Crews lower the crawler into a manhole on a rope. Design the lifting point that stands on each flank near the front; the same part should serve left and right. 200 a year.

It bolts to the flat side of the gear case. Two M4 threads there lie 31.5 mm above the axles' line, 88 and 132 mm behind the front axle. The front tyre, 230 mm across, turns 23 mm outside this face. A round flange, 72 mm across and 10 mm thick, sits on the same face about the front axle.

The rope is 12 mm thick. It should hang in from above without tools, about 30 mm behind the front axle and 100 mm above the axles' line, and stay in while loaded. One lifting point alone must bear the whole crawler, 250 N upward. Expect sewage and knocks.

A flat plate does the whole job, needs no left and right version and stays well inside the 23 mm to the tyre. I cut it by laser from 5 mm stainless steel and tumble it, so that its edges don't cut the rope.

From the two screws an arm rises forward over the axle's flange. The rope slips in from behind through a throat of nearly 14 mm and rises into a notch 13 mm wide. The lip behind the notch hangs 10 mm below its top, so a loaded rope can't slide out.

The arm bends most where it leaves its foot. There it is 19.5 mm deep, and the rope pulls about 49 mm further forward: 250 x 49 / (5 x 19.5² / 6) = 39 MPa, a fifth of the steel's yield. The bridge over the notch is 6 mm high. A window in the front corner takes out some weight.

CAD program (OpenSCAD, mm):

```openscad
// Hook. x runs backward from a point 132 mm behind the front axle, y runs up from the axles' line.

$fn = 96;

CLEARANCE = 4.5;  // M4
COVER_SCREW_R = 31.5;
GEAR_M = 2;
GEAR_TEETH = 22;
GEAR_STEP = GEAR_M * GEAR_TEETH;
HOOK_T = 5;
HOOK_OUTLINE = [[-147, 65, 7], [-146, 88, 22], [-122, 105, 14], [-88, 105, 8], [-76, 96, 6], [-77, 88, 2], [-97, 89, 2],
                [-97, 99, 6], [-110, 99, 6], [-110, 79, 4], [9, 37, 5], [9, 24, 4], [-50, 24, 6], [-58, 40, 8], [-113, 67, 14]];  // notch and throat take a 12 mm rope
HOOK_WINDOW = [[-140, 73, 1.5], [-137, 85, 12], [-120, 98, 1.5], [-120, 76, 1.5]];
HOOK_YS = [-GEAR_STEP, 0];

function xy(p) = [p[0], p[1]];
function unit(v) = v / norm(v);

// The arc of radius r at corner p; a and b point along its two edges.
function corner(p, a, b, r) =
    let (
        half = acos(a * b) / 2,
        centre = p + unit(a + b) * r / sin(half),
        start = p + a * r / tan(half) - centre,
        from = atan2(start[1], start[0]),
        sweep = sign(cross(-a, b)) * (180 - 2 * half),
        steps = ceil($fn * abs(sweep) / 360)
    )
    [for (i = [0:steps]) centre + r * [cos(from + sweep * i / steps), sin(from + sweep * i / steps)]];

// A polygon; the third number at a corner is its radius.
module figure(points) {
    n = len(points);
    polygon([
        for (i = [0:n - 1])
            let (
                p = xy(points[i]),
                a = unit(xy(points[(i + n - 1) % n]) - p),
                b = unit(xy(points[(i + 1) % n]) - p)
            )
            each corner(p, a, b, points[i][2])
    ]);
}

module hook() {
    linear_extrude(height = HOOK_T)
        difference() {
            figure(HOOK_OUTLINE);
            figure(HOOK_WINDOW);
            for (y = HOOK_YS)
                translate([y, COVER_SCREW_R])
                    circle(d = CLEARANCE);
        }
}

hook();
```
